- Top housing of a robot vacuum; 50,000 a year. Datum: floor under centre; y to nose, z up; mm.
- Chassis: rim radius 150, z 19; 2.6 screws from below, posts ending z 54, at (±49, 120), (±127.5, 10), (±54, −117.5).
- Lid: radius 143, z 71–75, behind y 41; 2 mm pins at y 36, z 70.3; knuckles x ±85–104; opens 100°; magnet 6 × 2, y −126.
- Front panel: same radius; 2.2 screws at (±24, 127), (±108, 62), bosses from z 67; button stem y 100.7.
- Bin with cover: x ±65, latches ±72.4, y −74 to 35; lifts out. Blower neck 29 behind, z 39.
- Bumper: inner radius 142.7, lip top z 67.7, stroke 3; tabs x ±22–42.5, to z 25; hooks at 33.5°.
- Floor sensors: tops z 28; radius 130 at 90°, 132 at 14.5° and 165.5°.
- Socket panel: 40 × 20, −22°, z 29.
- Blower exhausts at the tail.

One ABS moulding joins all these neighbours, so their positions come from one tool. The rear wall continues the chassis at radius 150. Round the nose the wall steps in to 138.5, which leaves at least 4.2 mm to the bumper for its 3 mm stroke. The bumper's lip passes 1.3 mm under the deck's edge.

The deck is 2 mm thick, with its top at z 71, so lid and panel lie on it. A shaft with 1.8 mm walls surrounds the bin. Ahead of it a trough, down to z 63.7, takes the lid's front edge as it swings. Lugs on both sides of each knuckle hold the hinge pins.

Six bosses with cored holes, 2.05 mm at mid-depth, take the chassis screws. Long ribs reach down from the deck to just over the floor sensors and keep them in their pockets.

The exhaust leaves by 28 level slots, 2.4 mm high, with about 1,460 mm² of opening. One slide cores them from the tail, and two more core the hinge holes.

The model, in CadQuery:

```python
"""Upper shell."""

import math
import cadquery as cq

WALL, THIN, RIB = 2, 1.8, 1.4  # outer walls, inner walls and ribs
DRAFT = 0.6
PLAY = 0.2
PILOT = {2.2: 1.75, 2.6: 2.05, 2.9: 2.3}  # cored holes for the thread-forming screws
CLEAR = {2.2: 2.5, 2.5: 2.7, 2.6: 2.9}
PIN_PRESS = 1.97
R_BODY = 150
R_WAIST = 138.5
R_TOP = 143
FLANGE = 17
DECK = 71
TOP = 75
RIM = FLANGE + WALL
CEILING = DECK - WALL
BEAD = 72.8  # height of the outer rim
GAP_SLANT = 27
GAP_REAR = -7.5
TOWERS = [(s * x, y) for x, y in ((49, 120), (127.5, 10), (54, -117.5)) for s in (1, -1)]
TOWER_TOP = 54
VENT_X, VENT_HEIGHT = (62, 107), 2.4  # exhaust slots, each side of the tail
VENT_LEVELS = [28 + 5 * k for k in range(7)]
HINGE_Y, HINGE_Z, LID_OPEN = 36, 70.3, 100
HINGE_X = (81, 85, 104, 108)  # faces of the shell's two lugs
BLADE_Y = -20
BLADE_Z = 66.5
BLADE_TOE = (11, -2.2)  # toe of the lid's hinge blades, from the pin, which stops the lid; pushed on its open lid, the robot tips at 7.5 N
MAGNET_Y, MAGNET_D, MAGNET_T, MAGNET_GAP = -126, 6, 2, 0.4  # the pair holds the lid shut with 4.8 N
TROUGH_Y, TROUGH_Z = (37.4, 43.3), 63.7  # room for the lid's front edge
PANEL_SCREWS = [(s * x, y) for x, y in ((24, 127), (108, 62)) for s in (1, -1)]
PANEL_SEAT = 65
BUTTON_Y, BUTTON_W, BUTTON_R = 100.7, 20, 7
TAB_X = (22, 42.5)
GUIDE_TOP = 25.3
KEEPER_ANGLE = 33.5
KEEPER_TOP = 22.2
CLIFFS = [(90, 127.5), (14.5, 129), (165.5, 129)]
CLIFF_W = 5.4
CLIFF_TOP = 27
CLIFF_BOARD_T = 1
BIN_X = 63
BIN_Y = (-72, 32.8)
BIN_R = 10
BIN_REAR_R = 22  # the larger rear corners key the bin in its bay, and the filter and cover in the bin
LATCH_Y = -20
FAN_Z = 39
FAN_NECK = 29
PORT_ANGLE = -22
PORT_Z = 29
PORT_SIZE = (40, 20)


def sin(degrees):
    return math.sin(math.radians(degrees))


def cos(degrees):
    return math.cos(math.radians(degrees))


def tan(degrees):
    return math.tan(math.radians(degrees))


def polar(r, angle):
    return r * cos(angle), r * sin(angle)


def paired(solid):
    return solid.mirror("YZ", union=True)


def block(x0, x1, y0, y1, z0, z1, draft=DRAFT):
    """A block that rises or sinks from its outline at z0 to z1, and narrows by the draft."""
    if draft < 0:  # drawn from its wider end
        more = abs(z1 - z0) * tan(-draft)
        return block(x0 - more, x1 + more, y0 - more, y1 + more, z1, z0, -draft)
    return (
        cq.Workplane("XY", origin=((x0 + x1) / 2, (y0 + y1) / 2, z0))
        .rect(x1 - x0, y1 - y0)
        .extrude(z1 - z0, taper=draft)
    )


def cones(d, z0, z1, *centres, draft=DRAFT):
    """Round posts of diameter d at z0, which narrow by the draft to z1."""
    height = abs(z1 - z0)
    cone = cq.Solid.makeCone(
        d / 2, d / 2 - height * tan(draft), height, cq.Vector(0, 0, 0), cq.Vector(0, 0, math.copysign(1, z1 - z0))
    )
    places = centres or [(0, 0)]
    return cq.Workplane(obj=cq.Compound.makeCompound([cone.moved(cq.Location((x, y, z0))) for x, y in places]))


def bore(d, z0, z1, *centres):
    return cq.Workplane("XY", origin=(0, 0, z0)).pushPoints(centres or [(0, 0)]).circle(d / 2).extrude(z1 - z0)


def arch(plane, y, z, r, base):
    """A half circle about y, z on drafted legs that reach down to the height base."""
    flare = (z - base) * tan(1)
    return (
        plane.moveTo(y - r, z)
        .lineTo(y - r - flare, base)
        .lineTo(y + r + flare, base)
        .lineTo(y + r, z)
        .threePointArc((y, z + r), (y - r, z))
        .close()
    )


def ahead(y, z0, z1, draft=DRAFT):
    """All that lies ahead of the slanted gap that meets the rim at y; it widens by the draft from z0 to z1."""
    more = abs(z1 - z0) * tan(draft)
    near = (120 + more * tan(GAP_SLANT / 2), y - 30 * tan(GAP_SLANT) - more)
    out = (200, near[1] + (200 - near[0]) * tan(GAP_SLANT))
    return (
        cq.Workplane("XY", origin=(0, 0, z1))
        .polyline([near, out, (200, 200), (-200, 200), (-out[0], out[1]), (-near[0], near[1])])
        .close()
        .extrude(z0 - z1, taper=draft)
    )


def bay(top, more=0):
    """The bay of the bin and its latches, which widens from the rim to top."""
    more += (top - RIM) * tan(DRAFT)
    edge = 2.1 + more
    bin_outline = (
        cq.Sketch()
        .rect(2 * (BIN_X + edge), BIN_Y[1] - BIN_Y[0] + 2 * edge)
        .vertices("<Y")
        .fillet(BIN_REAR_R + edge)
        .reset()
        .vertices(">Y")
        .fillet(BIN_R + edge)
        .reset()
    )
    latches = cq.Sketch().rect(2 * (BIN_X + 10.3 + more), 2 * (14 + more)).vertices().fillet(3 + more).reset()
    room = (
        cq.Workplane("XY", origin=(0, sum(BIN_Y) / 2, top))
        .placeSketch(bin_outline)
        .extrude(RIM - top, taper=DRAFT)
    )
    return room.union(
        cq.Workplane("XY", origin=(0, LATCH_Y, top)).placeSketch(latches).extrude(RIM - top, taper=DRAFT)
    )


BAY_REAR = BIN_Y[0] - 2.1


def vent_slots():
    """The two patches of exhaust slots, cored from the tail."""
    middle = sum(VENT_X) / 2
    width = middle - 0.8 - VENT_X[0]
    centres = [
        (x, z + VENT_HEIGHT / 2)
        for z in VENT_LEVELS
        for x in (VENT_X[0] + width / 2, VENT_X[1] - width / 2)
    ]
    slots = (
        cq.Workplane("XZ", origin=(0, -95, 0))
        .pushPoints(centres)
        .rect(width, VENT_HEIGHT)
        .extrude(R_BODY - 95)
    )
    return paired(slots)


def port_notch():
    half = PORT_SIZE[0] / 2 + 0.4
    notch = block(R_TOP, R_BODY + 2, -half, half, RIM, PORT_Z + PORT_SIZE[1] / 2 + 0.1)
    return notch.rotate((0, 0, 0), (0, 0, 1), PORT_ANGLE)


def fan_notch():
    plane = cq.Workplane("XZ", origin=(0, BAY_REAR + 1, 0))
    return arch(plane, 0, FAN_Z, FAN_NECK / 2 + PLAY, RIM).extrude(5)


def hinge_lugs():
    x0, x1, r = HINGE_X[0], HINGE_X[3], 2.2
    eye = arch(cq.Workplane("YZ", origin=(x0 - 1, 0, 0)), HINGE_Y, HINGE_Z, r, TROUGH_Z).extrude(x1 - x0 + 2)
    return paired(eye.intersect(block(x0, x1, HINGE_Y - 2 * r, HINGE_Y + 2 * r, TROUGH_Z, HINGE_Z + 2 * r)))


def hinge_holes():
    """A hole along x on each side, from a chamfered mouth in to tip."""
    r, tip, mouth = PIN_PRESS / 2, HINGE_X[0] - 1, HINGE_X[3]
    hole = (
        cq.Workplane("XY", origin=(0, HINGE_Y, HINGE_Z))
        .polyline([(tip, 0), (mouth + 0.1, 0), (mouth + 0.1, r + 0.45), (mouth - 0.35, r), (tip, r)])
        .close()
        .revolve(360, (0, 0, 0), (1, 0, 0))
    )
    return paired(hole)


def trough(z0, z1, draft, more=0):
    """The channel across the deck into which the lid's front edge swings."""
    channel = block(-160 - more, 160 + more, TROUGH_Y[0] - more, TROUGH_Y[1] + more, z0, z1, draft)
    side = block(HINGE_X[0] - 2 - more, 160 + more, HINGE_Y - 3.2 - more, TROUGH_Y[1] + more, z0, z1, draft)
    return channel.union(paired(side))


def hinge_room(more=0):
    """A groove for the lid's hinge blades, and a well ahead of it; their toes stop on its rear wall."""
    floor, groove = HINGE_Z - BLADE_TOE[0] - 0.9, BLADE_Z - 0.3
    stop = HINGE_Y + BLADE_TOE[0] * cos(LID_OPEN) + BLADE_TOE[1] * sin(LID_OPEN)
    room = block(
        HINGE_X[1] - more,
        HINGE_X[2] + more,
        BLADE_Y - 1 - more,
        HINGE_Y + BLADE_TOE[0] + 1 + more,
        floor - more,
        CEILING if more else TOP,
        -DRAFT,
    )
    return paired(room.cut(block(-160, 160, -160, stop - more, floor - more, groove - more)))


lean = (BEAD - RIM) * tan(DRAFT)
rear = (
    cq.Workplane("XZ")
    .polyline(
        [
            (0, RIM),
            (R_BODY, RIM),
            (R_BODY - lean, BEAD - 0.6),
            (R_BODY - lean - 0.6, BEAD),
            (R_BODY - 2.1, BEAD),
            (R_BODY - 3.5, DECK),
            (0, DECK),
        ]
    )
    .close()
    .revolve(360, (0, 0, 0), (0, 1, 0))
    .cut(ahead(GAP_REAR + 0.3, CEILING, RIM - 20))  # room for the bumper
    .cut(ahead(GAP_REAR + 0.3, CEILING, TOP, 0))
)

room = (
    cones(2 * (R_BODY - WALL), RIM, CEILING)
    .cut(ahead(GAP_REAR - 2.3, RIM, CEILING))
    .union(cones(2 * (R_WAIST - 2.1), RIM, CEILING))
)

trough_walls = trough(CEILING, TROUGH_Z - THIN, DRAFT, THIN).intersect(bore(2 * R_WAIST - 2, RIM, TOP))

front = block(-160, 160, TROUGH_Y[1] + 0.3, 160, CEILING, TOP - 0.4)
shell = (
    rear.union(cones(2 * R_WAIST, CEILING, RIM))
    .union(bore(2 * R_TOP, CEILING, DECK))
    .union(cones(2 * R_TOP + 2.6, CEILING, TOP - 0.4).intersect(front))  # rim round the front panel
    .cut(cones(2 * R_TOP, DECK, TOP, draft=-DRAFT))
    .cut(room)
    .union(bay(CEILING, THIN))
    .union(trough_walls)
    .union(hinge_room(THIN))
)

for angle, r in CLIFFS:  # ribs that keep the cliff sensors in their pockets
    x = 7 if angle < 90 else -7
    rib = block(x - 1, x + 1, -1, R_WAIST - 1.2 - r - CLIFF_W / 2, CEILING, CLIFF_TOP + CLIFF_BOARD_T + PLAY)
    shell = shell.union(rib.translate((0, r + CLIFF_W / 2, 0)).rotate((0, 0, 0), (0, 0, 1), angle - 90))

shell = (
    shell.union(cones(MAGNET_D + 3.4, CEILING, DECK - MAGNET_GAP - MAGNET_T - 1.6, (0, MAGNET_Y)))
    .union(cones(6.2, CEILING, TOWER_TOP, *TOWERS))
    .union(cones(9.4, CEILING, PANEL_SEAT, *PANEL_SCREWS))
    .union(paired(block(30, 30 + RIB, -R_TOP, BAY_REAR - 34, CEILING, CEILING - 5)))
    .cut(bay(TOP))
    .cut(trough(TROUGH_Z, TOP, -DRAFT))
    .union(hinge_lugs())
    # ties the lugs to the deck
    .union(paired(block(HINGE_X[0] + 0.3, HINGE_X[3] - 0.3, HINGE_Y - 4, HINGE_Y, TROUGH_Z, DECK)))
    .cut(hinge_room())
    .cut(hinge_holes())
    .cut(bore(MAGNET_D + 0.1, DECK - MAGNET_GAP - MAGNET_T, DECK, (0, MAGNET_Y)))
    .cut(cones(5.6, PANEL_SEAT + WALL, TOP, *PANEL_SCREWS, draft=-DRAFT))
    .cut(bore(CLEAR[2.2], PANEL_SEAT, DECK, *PANEL_SCREWS))
)

# cored holes for the thread-forming screws, with chamfered mouths
pilot_d = PILOT[2.6] + (CEILING - 1 - TOWER_TOP) * tan(DRAFT)
shell = shell.cut(cones(pilot_d, TOWER_TOP, CEILING - 1, *TOWERS)).cut(
    cones(PILOT[2.6] + 0.6, TOWER_TOP, TOWER_TOP + 0.4, *TOWERS, draft=45)
)

button = (
    cq.Workplane("XY", origin=(0, BUTTON_Y, CEILING))
    .rect(BUTTON_W - 5, BUTTON_W - 5)
    .extrude(DECK - CEILING)
    .edges("|Z")
    .fillet(BUTTON_R - 2.5)
)
keeper = (
    cq.Workplane("XY", origin=(0, 0, RIM))
    .polyline(
        [
            polar(R_WAIST - 4.5, KEEPER_ANGLE - 4),
            polar(R_TOP, KEEPER_ANGLE - 4),
            polar(R_TOP, KEEPER_ANGLE + 4),
            polar(R_WAIST - 4.5, KEEPER_ANGLE + 4),
        ]
    )
    .close()
    .extrude(KEEPER_TOP + 0.3 - RIM, taper=DRAFT)
)
shell = (
    shell.cut(button)
    .cut(paired(block(TAB_X[0] - 1.5, TAB_X[1] + 1.5, 120, 150, RIM, GUIDE_TOP + 1)))  # ways for the bumper's tabs
    .cut(paired(keeper))
    .cut(vent_slots())
    .cut(port_notch())
    .cut(fan_notch())
)

result = shell
```
